Inside a welding robot's wrist, a small shaft brings belt power across to a bevel gear. Design that shaft; we build 400 wrists a year.

All positions are along the shaft from the point where the bevel axes cross. The bevel gear, 8 mm bore, sits from 9 to 21.5 mm. Two ball bearings, 8 × 19 × 6 mm, sit at 22 to 28 and 53 to 59 mm. Between them, at 29 to 33 mm, a lip seal for a 10 mm shaft keeps the bevels' grease from the belt. The belt pulley, 8 mm bore, fills 60.5 to 80.7 mm. Shims take up the gaps beside the bearings. Gear and pulley are each driven by a 2 × 2 × 10 mm parallel key, in a hub keyway 1 mm deep, and held by a set screw a quarter turn from it.

Peak torque is 0.46 N m, reversing, at up to 4,400 rpm. Belt pull is about 80 N.

The loads are small, so the shaft's shape follows from holding the two bearings apart and keeping the gear where the shims put it.

I turn it from C45. The middle, from 28 to 53 mm, is 10 mm across. It gives the seal its surface, and its two ends are shoulders for the bearings' inner rings. The ends are 8 mm for bearings, gear and pulley, so everything goes on from its own end. The gear bears through its shim and the bearing ring on a fixed shoulder, which is what lets a shim set the mesh.

Those shoulders have little width to spare. Chamfers of 0.5 mm, as at the shaft's ends, would leave a flat face only 0.5 mm wide, from 8 to 9 mm across, and the bearing ring's own corner takes 0.3 to 0.6 mm of it. So each shoulder has a polished taper instead, from 9.6 to 10 mm across and 1 mm long: the face is 0.8 mm wide, and the ring bears on at least 0.2 mm of it. The taper ends at 29 mm, where the seal begins. The seal's lip, when relaxed, is smaller than 9.6 mm and would catch on the edge of that face. So the shaft enters the seal before the gear-side bearing goes on, with a thin sleeve on its 8 mm gear end that tapers up to 9.6 mm; from there the shaft's own taper leads the lip on, and the sleeve is drawn off.

The shaft runs from 8 to 80 mm, 72 mm in all, and stops just inside the pulley's outer face. Two keyseats, 1.2 mm deep, are milled in line, centred at 16 and 71 mm.

Belt pull acts about 18 mm from the bearing's middle: 80 × 18 = 1,440 N mm, or 29 MPa in an 8 mm shaft. Torque adds 5 MPa. C45 needs no hardening for that. The seal does need it: at 4,400 rpm its lip rubs at 2.3 m/s, and would wear a groove in soft steel, while turning marks can pump grease past it. So the 10 mm middle is induction-hardened to at least 45 HRC, then plunge-ground to Ra 0.2 to 0.8 µm.

CAD program (OpenSCAD, mm):

```openscad
// Cross shaft.

$fn = 96;

LEAD_IN = 0.5;  // chamfer at every seat and spigot
J5_GEAR_FLANGE = -6;
J5_GEAR_TAIL = 20;
J5_SEAT_Y = -54;
CROSS_BEARING = [8, 19, 6];  // bore, outside diameter, width
CROSS_SEAL_D = 10;
CROSS_KEY_L = 10;
CROSS_KEY_AT = [16, 71];
TRUNNION_FROM = 22;
TRUNNION_TO = 59;
SHOULDER_D = 9.6;  // the bearings' shoulders are flat out to this diameter
TAPER_L = 1;       // length of the polished taper from there to the seal's track

// DIN 6885, by the shaft's diameter
CROSS_KEY_W = 2;
CROSS_KEY_H = 2;
CROSS_KEY_IN_SHAFT = 1.2;

SHAFT_START = 8;
SHAFT_END = -J5_SEAT_Y - J5_GEAR_FLANGE + J5_GEAR_TAIL;

// induction-hardened to at least 45 HRC, then plunge-ground to Ra 0.2 to 0.8 µm
TRACK_FROM = TRUNNION_FROM + CROSS_BEARING[2];
TRACK_TO = TRUNNION_TO - CROSS_BEARING[2];

module cross_shaft() {
    r = CROSS_BEARING[0] / 2;
    rotate_extrude()
        polygon([
            [0, SHAFT_START],
            [r - LEAD_IN, SHAFT_START],
            [r, SHAFT_START + LEAD_IN],
            [r, TRACK_FROM],
            [SHOULDER_D / 2, TRACK_FROM],
            [CROSS_SEAL_D / 2, TRACK_FROM + TAPER_L],
            [CROSS_SEAL_D / 2, TRACK_TO - TAPER_L],
            [SHOULDER_D / 2, TRACK_TO],
            [r, TRACK_TO],
            [r, SHAFT_END - LEAD_IN],
            [r - LEAD_IN, SHAFT_END],
            [0, SHAFT_END]
        ]);
}

module key_outline(width = CROSS_KEY_W, length = CROSS_KEY_L) {
    hull()
        for (side = [-1, 1])
            translate([side * (length - width) / 2, 0])
                circle(d = width);
}

difference() {
    cross_shaft();
    for (z = CROSS_KEY_AT)
        translate([CROSS_BEARING[0] / 2 - CROSS_KEY_IN_SHAFT, 0, z])
            rotate([0, 90, 0])
                linear_extrude(height = CROSS_KEY_H)
                    key_outline();
}
```
